An elastic cord, 4 mm thick, draws a child's shins back in turn on a gait trainer, and has to change direction at a guide plate on each side. The pulley for this place sits in a slot 25 mm long and 8.6 mm wide, through a plate 14 mm thick. The slot's corners are rounded to 2.3 mm. A fixed stainless pin of 5 mm crosses the middle of the slot's length. The cord runs to and fro with every step, up to 60 times a minute, under hand-set tension and without oil, and leaves the pulley for the shin about 11° to one side. Two go into each machine, so 600 a year.

The pulley must turn dry on a stainless pin, so it is acetal, turned and grooved from rod and then faced.

It is 8 mm wide, which leaves 0.3 mm a side in the slot: free to turn, but too little for the cord to slip down beside it. The groove is 4 mm wide, as the cord is, and 3 mm deep between 2 mm flanges. The cord then stands 1 mm proud of the rim.

That sets the diameter. At 22 mm the cord's outer side runs on a 12 mm radius, and the slot's end is 12.5 mm from the pin, so the cord passes without rubbing. The 5.2 mm bore leaves 0.2 mm on the pin.

All four rim edges have a radius of 1 mm, so each 2 mm flange ends in a half round. Square edges would have only 0.16 mm a side at the slot's rounded corners, not 0.3 mm, and the slanting cord would rub over a sharp edge at every step. The round ones keep 0.3 mm there too and spare the cord, and the groove's walls still stand straight up to the cord's middle.

CAD program (CadQuery, mm):

```python
"""Cord pulley."""

import cadquery as cq

CORD_PULLEY_D = 22

r = CORD_PULLEY_D / 2

# the rims are half round, to clear the slot's corners and spare the slanting cord
pulley = (
    cq.Workplane("XZ")
    .moveTo(2.6, -4)
    .lineTo(r - 1, -4)
    .tangentArcPoint((r, -3), relative=False)
    .tangentArcPoint((r - 1, -2), relative=False)
    .lineTo(r - 3, -2)
    .lineTo(r - 3, 2)
    .lineTo(r - 1, 2)
    .tangentArcPoint((r, 3), relative=False)
    .tangentArcPoint((r - 1, 4), relative=False)
    .lineTo(2.6, 4)
    .close()
    .revolve(360, (0, 0, 0), (0, 1, 0), clean=False)
)

result = pulley
```
